- **Job:** hold a glass-ceramic pane up against the inside of a hot plate's lid, and shade the lid's skin from the plate.
- **Pane:** 186 x 150, 0.21 kg, centred on the lid. Fibreglass tape is folded round its edge and laps 7 mm onto each face; the tape must be covered.
- **View:** the lid's opening is 166 x 130 with R6 corners; nothing may narrow it.
- **Fixing points:** eight M3 studs at (±55, ±80.5) and (±98.5, ±45) from the centre. Spacers on them, 8 mm in diameter, stop this part 6 mm below the lid's skin, which sets the tape's squeeze.
- **Below:** a plate 220 square, up to 300 °C.
- **Room:** 260 square inside the lid.
- **Environment:** resist and solvent vapour condense here; wiped often.
- **Need:** 300 a year.

The spacers already fix the height, so a flat frame is enough: 1 mm stainless 304, laser cut, no bends. It resists the vapours and wipes clean.

The opening repeats the lid's, 166 x 130 with R6 corners. That laps the pane by 10 mm all round and hides the 7 mm of tape with 3 mm to spare.

Outside it is 240 square, larger than holding the pane needs. It overhangs the hot plate by 10 mm on each side, so that the plate radiates at the liner rather than straight at the lid's skin, with 6 mm of air between the two. It still leaves 10 mm to the room's limit on each side.

The stud holes are 4 mm for M3. The 0.5 mm all round takes up the position errors of eight welded studs and the frame's growth when hot, and the 8 mm spacers still bear on solid sheet.

The model, in OpenSCAD:

```openscad
// Lid liner.

$fn = 96;

THIN = 1;
SPACER_D = 8;
WINDOW = [166, 130];
WINDOW_R = 6;
GLASS = [186, 150];
LINER = 240;
WINDOW_STUDS = [110, 90];
TAPE_SQUEEZED = 1.5;

function grid(x_pitch, y_pitch) =
    [for (x = [-1, 1], y = [-1, 1]) [x * x_pitch / 2, y * y_pitch / 2]];

STUD_SPAN = [for (side = GLASS) side + 2 * TAPE_SQUEEZED + SPACER_D];
STUD_AT = concat(grid(WINDOW_STUDS[0], STUD_SPAN[1]), grid(STUD_SPAN[0], WINDOW_STUDS[1]));

module rounded_rectangle(size, r) {
    offset(r = r)
        square([size[0] - 2 * r, size[1] - 2 * r], center = true);
}

module liner() {
    linear_extrude(height = THIN)
        difference() {
            rounded_rectangle([LINER, LINER], WINDOW_R);
            rounded_rectangle(WINDOW, WINDOW_R);
            for (p = STUD_AT)
                translate(p)
                    circle(d = 4);
        }
}

liner();
```
